- Shelters the bulb that lights a boat's compass from the side. This part is its roof, front and floor; a separate panel closes the back and a door the outer end.
- Datum: compass axis and the boat's seat.
- Compass body: upright brass tube, radius 91.5. Its dome's skirt, radius 92.35, comes down to height 159.7.
- Lamp and chimney axis: 120.5 out. Chimney tube 43 mm across. Bulb top at height 141; the lamp's bracket, 52 x 24 mm, stands 87 mm lower.
- Back panel: outer face 36 mm behind the lamp axis. Door gasket meets the edges 150.5 out.
- Floor: M12 cable gland on the lamp axis, and fresh air for a 3 W bulb.
- Front: a catch boss with a 7.5 mm spigot, 138.5 out at height 108.
- Carries 0.15 kg, doubled by slams. Rain, salt. No iron.
- 300 a year; no large press tools.

Roof, front and floor fold from one blank of 0.8 mm brass C260, laser cut, so there are three straight bends and no corner seams. The lamp's bracket goes in through the open back before the panel closes it, and the gland's nut through the open end.

The case is 72 mm wide and runs from height 53 to 165, which puts the floor's upper face 87 mm below the bulb's top and leaves 23 mm over the bulb. Roof and floor are cut to arcs that follow the dome's skirt and the body. The front wall turns out in a 9.5 mm strip that lies along the tube, from height 56 to 159, and gives a long solder lap that stops just short of the skirt.

The roof has a 43.1 mm hole for the chimney. The floor has 12.3 mm for the gland and a row of five 4 mm air holes near the door, sheltered from rain falling from above. Inside bend radii equal the sheet's thickness. The finish is bronzed.

The model, in OpenSCAD:

```openscad
// Lamp case.

$fn = 96;

SHEET = 0.8;
GAP = 0.05;
BODY_R = 91.5;
SLEEVE_R = BODY_R + GAP;
LEDGE_Z = 166.2;
SKIRT = 6.5;
SPIGOT_D = 7.5;
BOX_X = 150.5;
BOX_Y = 36;
BOX_Z0 = 53;
BOX_Z1 = 165;
LAMP_X = 120.5;
WING_L = 9.5;
WING_AT = 25.5;  // each wall turns out on to the body, WING_AT degrees from the lamp's side
WING_X = (SLEEVE_R - (BOX_Y - SHEET) * sin(WING_AT)) / cos(WING_AT);
BOX_X0 = WING_X + 2 * SHEET * tan(45 - WING_AT / 2);
WING_Z0 = BOX_Z0 + 3;
WING_Z1 = LEDGE_Z - SKIRT - 0.7;
AIR_D = 4;
AIR_X = 142;
AIR_PITCH = 9;
AIR_HOLES = 5;
GLAND_HOLE = 12.3;  // M12 cable gland
NECK_R = 21.5;
CATCH_X = 138.5;
CATCH_Z = 108;

BODY_FN = 360;
BEND_STEPS = 24;
eps = 0.01;

// The strip that a wall of the lamp box turns out on to the body; side is -1 in front and 1 behind.
module wing(side) {
    y = side * (BOX_Y - SHEET);
    tip_x = WING_X - WING_L * sin(WING_AT);
    tip_y = y + side * WING_L * cos(WING_AT);
    bend_y = side * BOX_Y;
    turn = 90 - WING_AT;

    // a point of the bend, t degrees round from the wall
    function bend(r, t) = [
        BOX_X0 - r * sin(t),
        side * (BOX_Y + SHEET - r * cos(t))
    ];

    translate([0, 0, WING_Z0])
        linear_extrude(WING_Z1 - WING_Z0)
            polygon(concat(
                [[BOX_X0 + 1, y]],
                [for (i = [0 : BEND_STEPS]) bend(2 * SHEET, turn * i / BEND_STEPS)],
                [
                    [tip_x, tip_y],
                    [tip_x + SHEET * cos(WING_AT), tip_y + side * SHEET * sin(WING_AT)]
                ],
                [for (i = [BEND_STEPS : -1 : 0]) bend(SHEET, turn * i / BEND_STEPS)],
                [[BOX_X0 + 1, bend_y]]
            ));
}

// Section of the box across X, rounded in front; inset is the distance in from the outer skin.
module box_section(inset, back_y) {
    r = 2 * SHEET - inset;
    hull() {
        for (z = [BOX_Z0 + 2 * SHEET, BOX_Z1 - 2 * SHEET])
            translate([-BOX_Y + 2 * SHEET, z])
                circle(r);
        translate([0, BOX_Z0 + inset])
            square([back_y, BOX_Z1 - BOX_Z0 - 2 * inset]);
    }
}

// roof, front wall and floor, bent from one sheet
module case() {
    translate([BOX_X0, 0, 0])
        rotate([90, 0, 90])
            linear_extrude(BOX_X - BOX_X0)
                difference() {
                    box_section(0, BOX_Y);
                    box_section(SHEET, BOX_Y + eps);
                }
}

// a hole up through a sheet whose lower face is at the origin
module sheet_hole(r, fn = $fn) {
    translate([0, 0, -eps])
        cylinder(r = r, h = SHEET + 2 * eps, $fn = fn);
}

module roof_holes() {  // the roof meets the dome's skirt
    translate([0, 0, BOX_Z1 - SHEET]) {
        sheet_hole(SLEEVE_R + SHEET + GAP, BODY_FN);
        translate([LAMP_X, 0, 0])
            sheet_hole(NECK_R + GAP);
    }
}

module floor_holes() {
    translate([0, 0, BOX_Z0]) {
        sheet_hole(SLEEVE_R, BODY_FN);
        translate([LAMP_X, 0, 0])
            sheet_hole(GLAND_HOLE / 2);
    }
}

module air_holes() {
    for (i = [0 : AIR_HOLES - 1])
        translate([AIR_X, (i - (AIR_HOLES - 1) / 2) * AIR_PITCH, BOX_Z0])
            sheet_hole(AIR_D / 2);
}

module catch_hole() {
    translate([CATCH_X, -BOX_Y, CATCH_Z])
        rotate([-90, 0, 0])
            sheet_hole(SPIGOT_D / 2 + GAP);
}

union() {
    difference() {
        case();
        roof_holes();
        floor_holes();
        air_holes();
        catch_hole();
    }
    wing(-1);
}
```
